The leading edge of a hand-launched drone's outer wing panel meets grass, car boots and door frames. It also joins the upper and lower skins.

- Length: 860.6 mm, flush with the skins at both ends. The section is the same all along.
- Outside shape: a blunt nose with R3 corners, about 9 mm high where the skins begin, 3 mm aft of the front.
- The skins are 0.4 mm birch plywood and must lie flush with the nose. They need a face to be glued to.
- Ribs begin 6.1 mm aft of the front.
- The skins and a carbon spar hardly grow in the sun; surfaces reach 50 °C.
- The same piece should serve the left and right panels: 100 a year.
- The workshop has no composite lay-up.

A nose this tight can't be bent from the skin, so I make it a solid strip and let the skins start behind it.

The section has two steps. The front 2.9 mm has the wing's full outline. Behind it a tongue, set in by 0.5 mm, runs back to 6 mm. Each skin lies on the tongue with 0.1 mm of glue under it and comes flush with the nose. That gives about 3 mm of glued lap on each side, and the tongue ends just short of the ribs.

Spruce suits the job. It is light and stiff along the grain, takes knocks, and can be sanded and filled by hand after a bad landing. Along its length it grows about as little as the plywood, so the long glue lines stay unstressed.

A constant section lets the shop buy moulded strip and saw it to length. With no handed features, one piece fits both wings. The outside is painted.

CAD program (CadQuery, mm):

```python
"""Outer nose rod."""

import cadquery as cq

BOND = 0.1  # glue line
PLY = 1.5
SKIN = 0.4
# the corners of the wing's outline near the nose, and the radii that round them
UPPER = ((0, 2.2), (6.5, 9.4), (54, 24.5))
LOWER = ((24, -5.5), (0, -3.3))
NOSE_BEND, UPPER_BEND = 3, 18
INSET = SKIN + BOND
OUTER_RIBS = tuple(133.5 + 121.5 * k for k in range(7))
OUTER_ROOT = 2.6
OUTER_TIP = OUTER_RIBS[-1] + PLY / 2
SKIN_FROM, NOSE_BACK = 3, 6  # the skins lie in the rebates of a spruce leading edge

length = OUTER_TIP - OUTER_ROOT
rebate = SKIN_FROM - BOND


def between(front, rear):
    """The space between two chord stations."""
    return (
        cq.Workplane("XY")
        .box(rear - front, length + 2, 100, centered=(False, True, True))
        .translate((front, 0, 0))
    )


# A moulded leading edge
outside = (
    cq.Workplane("XZ")
    .polyline([*UPPER, *LOWER])
    .close()
    .extrude(length / 2, both=True)
    .faces("<X")
    .edges("|Y")
    .fillet(NOSE_BEND)
    .intersect(between(-1, rebate))
)

# A tongue between the skins
tongue = (
    cq.Workplane("XZ")
    .polyline([*UPPER, *LOWER])
    .close()
    .offset2D(-INSET)
    .extrude(length / 2, both=True)
    .edges("|Y")
    .edges(cq.selectors.NearestToPointSelector((UPPER[1][0], 0, UPPER[1][1])))
    .fillet(UPPER_BEND - INSET)
    .intersect(between(rebate, NOSE_BACK))
)

result = outside.union(tongue)
```
